One bar carries the moving contacts of a three-pole, 480 V breaker, so all poles open together. A toggle in the centre pole turns it 24°.

Datum: the bar's axis, closed; "ahead" is toward the contacts, "up" to the front.

- Bearings: 11.3 bores in partitions 5.7 thick, 18.65 either side of centre.
- Two steel plates, 23.6 apart about the centre, must locate it sideways. It passes through slots in them, 12.2 wide, round over the bar and open to the back.
- Three arms, 3 thick, on 34.9 pitch, pivot on 3 mm pins 14.5 ahead and 2 up. Under a fault each turns 15° further, its tail dropping to 0.6 below the axis, 5 behind it.
- Each arm has a spring 5.5 across, 2.5 ahead, reaching 10 down from 4.5 up, and a sleeved 3.2 braid beside its tail, on the right looking ahead.
- Toggle links, 8.6 over both, share the centre pin.
- Each contact presses with 5.6 N, 46 ahead.
- Arcs burn nearby. Our moulds open straight, without side slides.
- 60,000 a year.

The bar joins three live poles beside an arc, so it must insulate and stay stiff when hot. It is compression moulded in BMC, a thermoset that does not soften.

- **Bar 11 across:** 0.15 clear all round in its bearings. An outer contact twists it with 5.6 x 46 = 258 N mm, only about 1 MPa.
- **Collars 16 across:** they run just inside the steel plates. Their faces slope back, from 0.2 off the plate at the bar to 0.27 at the slot's edge, so the play at each is 0.27.
- **Three equal holders, 16 wide:** each has a 3.6 slot for the arm, whose floor is the arm's rest when open. A 6.3 pocket goes down to 5.5 below the axis for the spring and leaves 1.5 of wall.
- **Bay behind each arm:** it takes tail and braid, and its floor, 0.8 below the axis, stops an arm thrown open by a fault.
- **Mould:** it parts at the bar's axis and all pockets open to the front. The 3.1 pin holes lie across that direction, so they are drilled afterwards.

The model, in build123d:

```python
"""Crossbar."""

from math import radians, tan
from build123d import *

CUT = Mode.SUBTRACT
WIDTH = 104.8
PITCH = 34.9
POLES = (-PITCH, 0, PITCH)
DRAFT = 0.6
ARM_T = 3
ARM_HUB = 4.5
BAY_X, BAY_Y, BAY_FLOOR = (-1.8, 6.5), 0.5, -0.8  # room in the crossbar for tail and braid; its floor stops an arm that is blown open
SHEET = 1.5
PIN_D = 3
END_PLAY = 0.2
FRAME_W = 23.6
ARM_PIN = Vector(14.5, 2)  # on the crossbar
LOWER_LINK_X = 3.55
CROSSBAR_D, HOLDER_W, HOLDER_H, HOLDER_Y, POCKET_Y, POCKET_Z = 11, 16, 7, (-6, 23.5), 2.5, -5.5
CONTACT_SPRING = (0.7, 5.5, 6, 14.5)


def block(width, ys, zs, xs=(0,), corner=0, mode=Mode.ADD, draft=DRAFT):
    """Pads or pockets that narrow from the first level of zs to the second."""
    with BuildSketch(Plane.XY.offset(zs[0])) as plan:
        with Locations([(x, sum(ys) / 2) for x in xs]):
            Rectangle(width, ys[1] - ys[0])
        if corner:
            fillet(plan.vertices(), corner)
    faces = [face if zs[1] > zs[0] else -face for face in plan.sketch.faces()]
    extrude(faces, abs(zs[1] - zs[0]), taper=draft, mode=mode)


def cored(d, places, zs, mode=CUT, draft=DRAFT):
    """Round holes or bosses that narrow from the first level of zs to the second."""
    height = abs(zs[1] - zs[0])
    with Locations([(x, y, sum(zs) / 2) for x, y in places]):
        if draft:
            Cone(d / 2, d / 2 - height * tan(radians(draft)), height, rotation=(180 * (zs[1] < zs[0]), 0, 0), mode=mode)
        else:
            Cylinder(d / 2, height, mode=mode)


def cross_holes(d, *centres, length=WIDTH):
    with Locations([(0, *tuple(centre)[:2]) for centre in centres]):
        Cylinder(d / 2, length, rotation=(0, 90, 0), mode=CUT)


def holder_pockets(mode):
    """In each holder: the arm's slot, whose floor is its stop, the braid's bay, room for the lower links, and the spring's pocket."""
    stop = ARM_PIN.Y - ARM_HUB
    block(ARM_T + 0.6, (POCKET_Y, HOLDER_Y[1] + 1), (HOLDER_H, stop), POLES, 0, mode)
    block(BAY_X[1] - BAY_X[0], (HOLDER_Y[0] - 2, BAY_Y), (HOLDER_H, BAY_FLOOR), [x + sum(BAY_X) / 2 for x in POLES], 0.5, mode)
    block(2 * LOWER_LINK_X + SHEET + 0.8, (ARM_PIN.X - 7, ARM_PIN.X + 4.4), (HOLDER_H, stop - 1), POLES, 0.5, mode)
    cored(CONTACT_SPRING[1] + 0.8, [(x, POCKET_Y) for x in POLES], (HOLDER_H, POCKET_Z), mode)


drilled = True

r, collar = CROSSBAR_D / 2, FRAME_W / 2 - END_PLAY
with BuildPart() as crossbar:
    with BuildSketch():  # the bar, with a collar inside each side plate
        Rectangle(2 * PITCH, r, align=(Align.CENTER, Align.MIN))
        Polygon((collar - 2.4, r), (collar, r), (collar - 0.3, r + 2.5), (collar - 2.1, r + 2.5), align=None)
        mirror(about=Plane.YZ)
    revolve(axis=Axis.X)
    for side in (1, -1):
        block(HOLDER_W, HOLDER_Y, (0, side * HOLDER_H), POLES, draft=1)
    holder_pockets(CUT)
    if drilled:
        cross_holes(PIN_D + 0.1, ARM_PIN)

result = crossbar.part
```
